On the side of a robot arm's connector box sits a small circuit board with fuses and a battery, which must come out for service together with the lid that closes the box. Design that lid. From the opening's centre: the opening is 64 mm wide and 58 high; round it a recess at least 87 by 71 mm lies 2.9 mm below the box's side, with M3 threads at ±38 and ±28 mm. A sponge gasket, 1.4 mm thick when squeezed, lies in the recess. The board is 60 by 54 mm, has screw holes at ±26 and ±23 mm, and must stand 6.5 mm off the lid's inner face. The lid should lie flush with the box. Dust and splashes are usual; we build 200 a year.

The recess is 2.9 mm deep and the squeezed gasket takes 1.4, so a plate of 1.5 mm lies flush. I cut it from steel sheet by laser, 86 × 70 mm with 5 mm corners, which leaves at least 0.5 mm round it in the recess.

Lid and board come out as one. Four 4.2 mm holes at ±26 and ±23 mm take self-clinching M3 standoffs, 8 mm long with 1.5 of it in the sheet, so the board needs no loose nuts. The board passes the opening with 2 mm to spare on each side. Four 3.4 mm holes at ±38 and ±28 mm fix the lid outside the opening. It is powder coated against splashes. The standoffs' bores are open to the outside, so the board's screws go in with medium thread locker, which also seals their threads; renew it whenever the board has been off the lid.

The model, in FreeCAD:

```python
"""Hatch."""

import FreeCAD as App
import Part
from FreeCAD import Vector


def corners(width, height):
    """The four corners of a rectangle."""
    return [(i * width / 2, j * height / 2) for i, j in ((1, 1), (-1, 1), (-1, -1), (1, -1))]


M3_CLEAR = 3.4
HATCH = (86, 70)
HATCH_SCREWS = corners(76, 56)
SHEET_T = 1.5
STANDOFF_D = 4.2
BOARD_SCREWS = corners(52, 46)


def rounded(width, height, radius):
    centres = corners(width - 2 * radius, height - 2 * radius)
    arcs = [Part.makeCircle(radius, Vector(x, y, 0), Vector(0, 0, 1), 90 * i, 90 * (i + 1))
            for i, (x, y) in enumerate(centres)]
    edges = []
    for arc, following in zip(arcs, arcs[1:] + arcs[:1]):
        edges += [arc, Part.makeLine(arc.Vertexes[-1].Point, following.Vertexes[0].Point)]
    return Part.Face(Part.Wire(edges))


def cut_plate(outline, thickness, *holes):
    """A flat piece of sheet; each group of holes is a diameter and its places."""
    plate = outline.extrude(Vector(0, 0, thickness))
    drills = [Part.makeCylinder(d / 2, thickness + 2, Vector(x, y, -1))
              for d, places in holes for x, y in places]
    return plate.cut(Part.makeCompound(drills))


result = cut_plate(rounded(*HATCH, 5), SHEET_T, (M3_CLEAR, HATCH_SCREWS), (STANDOFF_D, BOARD_SCREWS))
Part.show(result)
```
